In a spraying drone each hollow arm opens into the electronics housing. This part shuts that opening against damp and dust and holds the arm's wiring still; the wires are already connected at both ends when it goes in. From the housing's inner face the opening is a rounded hexagon, 33.7 mm across flats with 9.35 mm corner radii, for 3 mm. Behind it follows the arm's bore, 32 mm across flats, with four lands that stand 1.7 mm inward. The wiring is two 3.5 mm power leads and two thin signal wires in a braid, and passes 7 mm to the side of the opening's axis and 7 mm above it, with two corners of the hexagon lying level at the sides. 18,000 are needed a year.

The bore changes size and has lands, so the bung must adapt to it: closed-cell foam, cut from sheet on a steel-rule die. It is 34.3 mm across flats, which squeezes it by 0.3 mm all round in the opening and by 1.15 mm in the arm's bore, and more at the lands. With 10 mm of thickness, 3 mm seal the opening and 7 mm grip in the arm.

The two power leads measure 7 mm side by side, so a 6.5 mm hole closes on them. As the wires can't be threaded through, a slit runs from the hole to the edge, square to the nearest flat. The bung is opened there, laid round the loom and pushed home. The slit is a single cut of no width, made by one rule, whose faces the squeeze presses together. The arm's bore would shut even a slit 1 mm wide, but in the opening 0.3 mm from each side takes up only about 0.6 mm, so some 0.4 mm of it would stay open where the bung should seal. Nor can a steel-rule die cleanly cut a strip 1 mm wide out of 10 mm foam. The model draws the cut 0.05 mm wide, only to show it.

CAD program (CadQuery, mm):

```python
"""Arm bung."""

import math

import cadquery as cq

SOCKET_PLAY = 0.15
SOCKET_LIP = 0.8
HEX_AF = 35
HEX_CORNER = 10
BUNG_T, BUNG_GRIP, BUNG_HOLE = 10, 0.3, 6.5  # thickness, squeeze all round in the opening, hole for the loom
SLIT = 0.05  # a single cut by one rule, drawn this wide only to show it
ARM_BUNG_HOLE_AT = (7, 7)


def loom_slit(at, angle):
    """The hole for the loom, and the slit from it to the edge, through which the loom is laid in."""
    hole = cq.Workplane("XY", origin=(*at, 0)).circle(BUNG_HOLE / 2).extrude(BUNG_T)
    slit = (
        cq.Workplane("XY", origin=(*at, 0))
        .transformed(rotate=(0, 0, angle))
        .rect(HEX_AF, SLIT, centered=(False, True))
        .extrude(BUNG_T)
    )
    return hole.union(slit)


bung = (
    cq.Workplane("XY")
    .polygon(6, (HEX_AF - 2 * HEX_CORNER) / math.cos(math.pi / 6))
    .offset2D(HEX_CORNER + SOCKET_PLAY - SOCKET_LIP + BUNG_GRIP)
    .extrude(BUNG_T)
    .cut(loom_slit(ARM_BUNG_HOLE_AT, 30))
)

result = bung
```
